We need a tray that holds the drone's main power board upright on the tail of the frame and insulates it from the metal. The board carries 240 A at 52 V. Datum: the board's origin, x across, y up.

- Board: 2 mm thick, symmetrical, with corners at x/y 122/−42, 122/−18, 98/2, 62/2, 44/18 and 44/56.
- Board holes, 3.2 mm: ±66/−35, ±34/12, 0/−2, ±97/−7.
- Soldered pins stand out behind the board.
- The battery connector, 86 × 16 mm, is centred at 0/47 and stands 24 mm out behind the board, past the frame's upper edge. Plugging in the battery pushes it down, in the plane of the board.
- Frame: M4 tapped holes at ±135/−29 and ±55/29, all on one flat plane.

Under a cover, but damp, with vibration. One a drone, 30,000 a year.

A board at 240 A beside an aluminium frame needs an insulator that does not feed a fire. I mould the tray in flame-retardant, glass-filled nylon.

The floor is 2 mm thick. Seven 7 mm posts hold the board 4 mm above it, which leaves room for the soldered pins. Each post has a 2.4 mm pilot for a tapping screw, so no inserts are needed. A rim follows the board's outline with about 0.5 mm of play and stands 1 mm above its face, so the edge is covered. The screws take the downward push of the battery.

Above y = 37.5 the tray is cut away, so the battery connector passes behind the board. Four ears, 3 mm thick with 4.4 mm holes, meet the frame. All of it draws one way, with 1° of draft on rim, posts and ears.

All seven pilots are blind, 5 mm deep from the top of the post, which leaves 1 mm of nylon behind them. If they ran right through the floor, the two at ±66/−35 would open onto the edge of the frame's lower flange, where an 8 mm screw (2 mm of board, 4 mm of post, 2 mm of floor) touches the metal. The pilots take blunt-ended screws 6.5 mm long, which reach 4.5 mm into them and stop 0.5 mm short of the end.

CAD program (FreeCAD, mm):

```python
"""Power carrier."""

import math
import FreeCAD as App
import Part
from FreeCAD import Vector

RIB_X, RIB_Z = (55, 116, 135, 211), 29
BOARD_T, CARRIER_H = 2, 6
POWER_OUTLINE = [(-122, -42, 2), (122, -42, 2), (122, -18, 2), (98, 2, 4), (62, 2, 4), (44, 18, 6), (44, 56, 4), (-44, 56, 4), (-44, 18, 6), (-62, 2, 4), (-98, 2, 4), (-122, -18, 2)]
POWER_SCREWS = [(-66, -35), (66, -35), (-34, 12), (34, 12), (0, -2), (-97, -7), (97, -7)]
POWER_EARS = [(-RIB_X[2], -RIB_Z), (RIB_X[2], -RIB_Z), (-RIB_X[0], RIB_Z), (RIB_X[0], RIB_Z)]
PORT_Z = 47


def tan(degrees):
    return math.tan(math.radians(degrees))


def rect(x0, x1, y0, y1, r=0):
    return [(x0, y0, r), (x1, y0, r), (x1, y1, r), (x0, y1, r)]


def corners(points, z=0):
    """Each corner with its radius and the unit ways to the corner before and after it."""
    spots = [Vector(p[0], p[1], z) for p in points]
    for k, p in enumerate(points):
        back = spots[k - 1] - spots[k]
        on = spots[(k + 1) % len(spots)] - spots[k]
        back.normalize()
        on.normalize()
        yield spots[k], p[2], back, on


def outline(points, z=0):
    """A wire through corners (x, y, radius)."""
    turns, edges = [], []
    for at, r, back, on in corners(points, z):
        if r:
            half = math.acos(max(-1, back.dot(on))) / 2
            middle = back + on
            middle.normalize()
            turns.append((at + back * (r / math.tan(half)), at + middle * (r / math.sin(half) - r), at + on * (r / math.tan(half))))
        else:
            turns.append((at,))
    for turn, following in zip(turns, turns[1:] + turns[:1]):
        if len(turn) > 1:
            edges.append(Part.Arc(*turn).toShape())
        if (following[0] - turn[-1]).Length > 1e-6:
            edges.append(Part.LineSegment(turn[-1], following[0]).toShape())
    return Part.Wire(edges)


def inset(points, by):
    """The same corners, with every side moved inward."""
    sense = math.copysign(1, sum(a[0] * b[1] - a[1] * b[0] for a, b in zip(points, points[1:] + points[:1])))
    moved = []
    for at, r, back, on in corners(points):
        turn = on.cross(back).z * sense
        to = at + (back + on) * (by / turn)
        moved.append((to.x, to.y, max(r - math.copysign(1, turn) * by, 0.2) if r else 0))
    return moved


def pad(points, z, height, draft):
    """An extrusion that narrows by its draft."""
    return Part.makeLoft([outline(points, z), outline(inset(points, height * tan(draft)), z + height)], True, True)


EAR_T = 3
shape = POWER_OUTLINE
ears = POWER_EARS
pilots = POWER_SCREWS
windows = [rect(-60, 60, PORT_Z - 9.5, 80)]

tray = pad(inset(shape, -2.5), 0, CARRIER_H + BOARD_T + 1, 1)
for x, y in ears:
    ear = pad(rect(x - math.copysign(15, x), x + math.copysign(6, x), y - 5.3, y + 5.3, 5), 0, EAR_T, 1)
    tray = tray.fuse(ear).removeSplitter()
tray = tray.cut(pad(inset(shape, -0.4), 2, CARRIER_H + BOARD_T, -1))
for window in windows:
    tray = tray.cut(pad(window, 0, 12, -1))
tray = tray.removeSplitter()

# the pilots are blind, to keep their screws off the frame
boss_h = CARRIER_H - 2
for x, y in pilots:
    boss = Part.makeCone(3.5, 3.5 - boss_h * tan(1), boss_h, Vector(x, y, 2))
    tray = tray.fuse(boss).removeSplitter()
    tray = tray.cut(Part.makeCylinder(1.2, CARRIER_H - 1, Vector(x, y, 1)))

for x, y in ears:
    tray = tray.cut(Part.makeCylinder(2.2, EAR_T + 2, Vector(x, y, -1)))

result = tray.removeSplitter()
Part.show(result)
```
